Lower rear cover of a mobile robot. x is across, y rearward from mid-length, z up from the floor.

- Meets a front cover of the same outline at y = 0. Room: 790 wide, y to 505, z 25 to 275, corners within a 530 mm radius.
- Rests on six posts, tops at z 201, M5 threads, at (±155, 476), (±365, 250), (±365, 335).
- Scanner: 65 mm round at (0, 420), up to z 268. It sees 270 degrees at z 235; its edge rays run 45 degrees forward. The cover must come off rearward past it.
- Through the tail: two 40 mm charging contacts at x ±35, z 115; a 22 mm socket at x -105, z 100.
- A rubber contact edge at z 55 takes six M4 screws from inside, at x ±50 and, seen from the origin, at 25 and 42 degrees to either side of the y axis. Its lead passes at x 110.
- Indoor knocks; 200 a year.

Two hundred a year won't pay for an injection mould of this size. I vacuum-form it from 7 mm ABS, which the draw thins, and count on a 4 mm wall. As the front cover has the same outline, one tool forms both, and only the routing and drilling differ.

The walls lean 1.5 degrees to leave the tool. At z 205 a ledge turns inward and rests on the posts. From it a waist rises to 273 with 5 degrees of draft. Its slanted walls run at 45 degrees, just inside the scanner's edge rays.

The scanner stands in a 100 mm hole in the ledge. From there a slot 76 mm wide runs forward through the waist, so the cover slides off rearward past the 65 mm head.

Formed ABS varies and moves with heat, so the M5 screws get 6.6 mm holes and the 40 mm contacts 44.

CAD program (FreeCAD, mm):

```python
"""Rear skirt, drawn with its tail toward -y: half a turn about z brings it to the brief's axes."""

import math
import FreeCAD as App
import Part
from FreeCAD import Vector

LENGTH, WIDTH, TURNING_R = 1000, 780, 528
NOSE_BLEND_R, CORNER_R, EDGE_R = 150, 25, 10
CLEARANCE = 30
LEDGE_Z = 205
WALL = 4
DRAFT = 1.5  # for the forming tools
WAIST_NOSE, WAIST_SIDE, WAIST_R = (98, 325), (365, 58), 80
WAIST_DRAFT = 5
WAIST_FOOT_R = 6
WAIST_TOP = 273
SEAM = 2
LIDAR_Y = -420
LIDAR_HOLE = 100
LIDAR_SLOT = 76
BUTTON_HOLE = 22.3
SIDE_POST_X, SIDE_POST_YS = 365, (250, 335)  # 25 in from the cover's side, clear of the ledge's rounded edge
TAIL_POST = (155, 476)
SKIRT_HOLE = 6.6
CHARGE_Z = 115
CONTACT_PITCH = 70
CONTACT_HOLE = 44
INLET_X, INLET_Z = -105, 100  # the socket for a hand charger, beside the contacts
BUMPER_Z = 55
BUMPER_PITCH, BUMPER_ANGLES, BUMPER_LEAD_X, BUMPER_LEAD_HOLE = 100, (25, 42), -110, 10
FRONT_Y = -294
CLEAR = {3: 3.4, 4: 4.5, 5: 5.5, 6: 6.6, 8: 9, 10: 11}
UP = Vector(0, 0, 1)
SIDES = (-1, 1)


def pair(x, y):
    return [(-x, y), (x, y)]


LEAN = math.tan(math.radians(DRAFT))
REAR_POSTS = [*pair(*TAIL_POST), *(p for y in SIDE_POST_YS for p in pair(SIDE_POST_X, y))]


def on_wall(foot_z, z, reach=LENGTH / 2, turn=0, along=0):
    """A place on a cover's outer wall, its z pointing out."""
    turned = App.Placement(Vector(0, 0, 0), App.Rotation(UP, turn))
    return turned * App.Placement(Vector(along, (z - foot_z) * LEAN - reach, z),
                                  App.Rotation(Vector(1, 0, 0), 90 - DRAFT))


BUMPER_SCREWS = [*(on_wall(CLEARANCE, BUMPER_Z, along=s * BUMPER_PITCH / 2) for s in SIDES),
                 *(on_wall(CLEARANCE, BUMPER_Z, TURNING_R, s * a) for a in BUMPER_ANGLES for s in SIDES)]
BUMPER_LEAD = on_wall(CLEARANCE, BUMPER_Z, along=BUMPER_LEAD_X)
INLET_PLACE = on_wall(CLEARANCE, INLET_Z, along=-INLET_X)
CONTACT_PLACES = [on_wall(CLEARANCE, CHARGE_Z, along=s * CONTACT_PITCH / 2) for s in SIDES]


def pierce(shape, places, d, depth):
    """Holes along -z of each place."""
    for place in places:
        drill = Part.makeCylinder(d / 2, depth + 1, Vector(0, 0, -depth))
        shape = shape.cut(drill.transformed(place.toMatrix()))
    return shape


def on_top(points, z):
    return [App.Placement(Vector(x, y, z), App.Rotation()) for x, y in points]


def outline(quarter, z):
    """A closed outline from the arcs (x, y, radius, from, to) of its first quarter, with lines between them."""
    half = [*quarter, *((-x, y, r, 180 - a1, 180 - a0) for x, y, r, a0, a1 in reversed(quarter))]
    arcs = [Part.makeCircle(r, Vector(s * x, s * y, z), UP, a0 + turn, a1 + turn)
            for s, turn in ((1, 0), (-1, 180)) for x, y, r, a0, a1 in half]
    edges = []
    for arc, following in zip(arcs, arcs[1:] + arcs[:1]):
        edges.append(arc)
        start = arc.valueAt(arc.LastParameter)
        end = following.valueAt(following.FirstParameter)
        if start.distanceToPoint(end) > 1e-6:
            edges.append(Part.makeLine(start, end))
    return Part.Wire(edges)


def plan(inset, z):
    """The body seen from above: its turning circle, flattened at the ends and sides."""
    nose_y = LENGTH / 2 - NOSE_BLEND_R
    nose_x = math.sqrt((TURNING_R - NOSE_BLEND_R) ** 2 - nose_y ** 2)
    corner_x = WIDTH / 2 - CORNER_R
    corner_y = math.sqrt((TURNING_R - CORNER_R) ** 2 - corner_x ** 2)
    nose_angle = math.degrees(math.atan2(nose_y, nose_x))
    corner_angle = math.degrees(math.atan2(corner_y, corner_x))
    return outline([(corner_x, corner_y, CORNER_R - inset, 0, corner_angle),
                    (0, 0, TURNING_R - inset, corner_angle, nose_angle),
                    (nose_x, nose_y, NOSE_BLEND_R - inset, nose_angle, 90)], z)


def tier(z0, z1, inset):
    """One storey of the body, solid; with inset, the room inside its cover."""
    top = z1 - inset
    body = Part.makeLoft([plan(inset, z0), plan(inset + (top - z0) * LEAN, top)], True, True)
    rim = [e for e in body.Edges if abs(e.CenterOfMass.z - top) < 0.01]
    return body.makeFillet(EDGE_R - inset, rim)


def waist_plan(inset, z):
    setback = WAIST_R * math.tan(math.radians(22.5))
    return outline([(WAIST_SIDE[0] - WAIST_R, WAIST_SIDE[1] - setback, WAIST_R - inset, 0, 45),
                    (WAIST_NOSE[0] - setback, WAIST_NOSE[1] - WAIST_R, WAIST_R - inset, 45, 90)], z)


def base_body(inset):
    """The lower storey with the waist that rises from its ledge."""
    ledge, slope = LEDGE_Z - inset, math.tan(math.radians(WAIST_DRAFT))
    foot = inset + 1 - (inset + 5) * slope
    height = WAIST_TOP + 10 - ledge
    waist = Part.makeLoft([waist_plan(foot, ledge - 5),
                           waist_plan(foot + height * slope, ledge - 5 + height)], True, True)
    body = tier(CLEARANCE, LEDGE_Z, inset).fuse(waist).removeSplitter()
    ledge_face = [f for f in body.Faces
                  if isinstance(f.Surface, Part.Plane) and abs(f.CenterOfMass.z - ledge) < 0.01][0]
    inner_wire = [w for w in ledge_face.Wires if not w.isSame(ledge_face.OuterWire)][0]
    return body.makeFillet(WAIST_FOOT_R + inset, inner_wire.Edges)


def skirt_blank():
    blank = base_body(0).cut(base_body(WALL))
    blank = blank.common(Part.makeBox(2 * WIDTH, LENGTH, WAIST_TOP, Vector(-WIDTH, -LENGTH - SEAM / 2, 0)))
    z0 = LEDGE_Z - 2 * WALL
    blank = blank.cut(Part.makeCylinder(LIDAR_HOLE / 2, 2 * WALL + 1, Vector(0, LIDAR_Y, z0)))
    return blank.cut(Part.makeBox(LIDAR_SLOT, FRONT_Y - LIDAR_Y, WAIST_TOP - z0,
                                  Vector(-LIDAR_SLOT / 2, LIDAR_Y, z0)))


skirt = skirt_blank()
skirt = pierce(skirt, on_top([(x, -y) for x, y in REAR_POSTS], LEDGE_Z), SKIRT_HOLE, 2 * WALL)
skirt = pierce(skirt, BUMPER_SCREWS, CLEAR[4], 2 * WALL)
skirt = pierce(skirt, [BUMPER_LEAD], BUMPER_LEAD_HOLE, 2 * WALL)
skirt = pierce(skirt, CONTACT_PLACES, CONTACT_HOLE, 2 * WALL)
skirt = pierce(skirt, [INLET_PLACE], BUTTON_HOLE, 2 * WALL)

result = skirt.removeSplitter()
Part.show(result)
```
